- Job: hold a robot's battery socket firmly above the base plate while a hand pulls the plug out.
- Datum: plate top, below the socket's middle; y along the pull, with the plug at the front (-y).
- Socket: 37 x 44 mm and 16 mm high, with two 3.6 mm holes at (±9.5, 0).
- Plug: it lies in front at the same level. Castor bolts under it stand 12.5 mm above the plate. The nearest has a nut 13 mm across flats, at (-16, -25).
- Plate: 5 mm thick, with 5.5 mm holes at (0, ±7.5).
- Pull: 100 N, acting 8 mm above the socket's underside.
- Dry, indoors. Forty a year.

The plug has to pass over bolts 12.5 mm high, so the socket needs a seat at least that high. Flat bar of 30 x 15 mm gives 2.5 mm of clearance with no machining of its faces. I saw 34 mm off it and drill and tap four holes in a jig.

A solid block of 6061 also supports the plastic socket over its whole top, where two loose pillars would let it rock. The 30 mm side lies along the pull and ends short of the nearest castor nut.

Two M5 threads go through, 15 mm apart in line with the pull. The hand's 100 N acts 23 mm above the plate. If the block tips on its front edge, the rear screw, 22.5 mm away, holds it with about 100 N, which is little for M5.

The socket's own screws cross that line at ±9.5 mm. Their M3 threads are 10 mm deep from the top.

CAD program (CadQuery, mm):

```python
"""Socket block."""

import cadquery as cq

PLUG_HOLES = [(-9.5, 0), (9.5, 0)]
SOCKET_BLOCK, BLOCK_HOLES, BLOCK_THREAD = (34, 30, 15), [(0, -7.5), (0, 7.5)], 10  # from flat bar 30 x 15; its two screws stand in line with the plug's pull

high = SOCKET_BLOCK[2]
result = (  # the battery socket lies on its whole top, and the plug clears the castor's nuts
    cq.Workplane("XY")
    .box(*SOCKET_BLOCK, centered=(True, True, False))
    .faces(">Z")
    .workplane(origin=(0, 0, high))
    .pushPoints(BLOCK_HOLES)
    .hole(5)  # M5
    .pushPoints(PLUG_HOLES)
    .cboreHole(2.5, 3, BLOCK_THREAD)  # M3
)
```
